The electrics of a cloth-cutting laser stand on this floor, low in a steel cabinet in a linty workshop. With x from the cabinet's midline and y from its front, three 40 mm wide cross tubes support it, centred at y = 240, 950 and 1,660 mm; the next floor sheets share the outer two. The side tubes' inner faces are at x = ±1,008.

Four laser supplies of 2.6 kg are centred at x = ±520 and ±760, y = 1,500, each with two fixing ears 244 mm apart along y. About 10 kg of switchgear has three fixing points at x = 900, y = 270, 570 and 870. The mains cable enters through an M20 gland at x = 960, y = 300. Sixty are needed a year.

The floor has to carry light boxes and keep most lint out, so one flat sheet of 1.5 mm DC01 does it, laser-cut with all its holes and coated after it is welded to the tubes.

It measures 2,000 × 1,420 mm. It ends on the centrelines of the outer tubes, which leaves half of each for the next sheet, and stops 8 mm short of the side tubes, so that it drops in easily but leaves a narrow slit at each side.

Over a 710 mm span the sheet dips about 2.7 mm under its own weight (qL⁴/185EI, continuous over the middle tube), and the laser supplies roughly double that. This is harmless under boxes with cables, and folded ribs would only get in their way.

The eleven fixing holes are 3.2 mm, for tapping screws driven from above, because nuts underneath would be hard to reach. The gland has a 20.5 mm hole. The corners are rounded to 5 mm.

The model, in CadQuery:

```python
"""Cabinet floor."""

import cadquery as cq

SHEET = 1.5
PILOT = 3.2
GLAND_HOLE = 20.5


def grid(us, vs):
    return [(u, v) for u in us for v in vs]


def row(count, pitch, middle=0):
    return [middle + (k - (count - 1) / 2) * pitch for k in range(count)]


BASE_DEPTH = 1900
BASE_LOW = 142
TUBE = 40
MID_Y = BASE_DEPTH / 2
SILL_TOP = BASE_LOW + TUBE
BEARER_YS = row(3, 710, MID_Y)
FLOOR_X = 1000
FLOOR_TOP = SILL_TOP + SHEET
MAINS_GLAND = (960, 300)
BACK_FEET = grid([900], row(3, 300, 570))
LASER_SUPPLY = (160, 230, 90)
LASER_SUPPLY_ATS = grid((760, -760, 520, -520), [1500])
EAR = 7


def ears(size, u=0, v=0):
    """The two fixing holes of a bought case."""
    return grid([u], row(2, size[1] + 2 * EAR, v))


piece = (
    cq.Workplane("XY", origin=(0, MID_Y, SILL_TOP))
    .box(2 * FLOOR_X, BEARER_YS[-1] - BEARER_YS[0], SHEET, centered=(True, True, False))
    .edges("|Z")
    .fillet(5)
)
piece = (
    piece.copyWorkplane(cq.Workplane("XY", origin=(0, 0, FLOOR_TOP)))
    .pushPoints(BACK_FEET + [p for at in LASER_SUPPLY_ATS for p in ears(LASER_SUPPLY, *at)])
    .hole(PILOT)
    .pushPoints([MAINS_GLAND])
    .hole(GLAND_HOLE)
)

result = piece
```
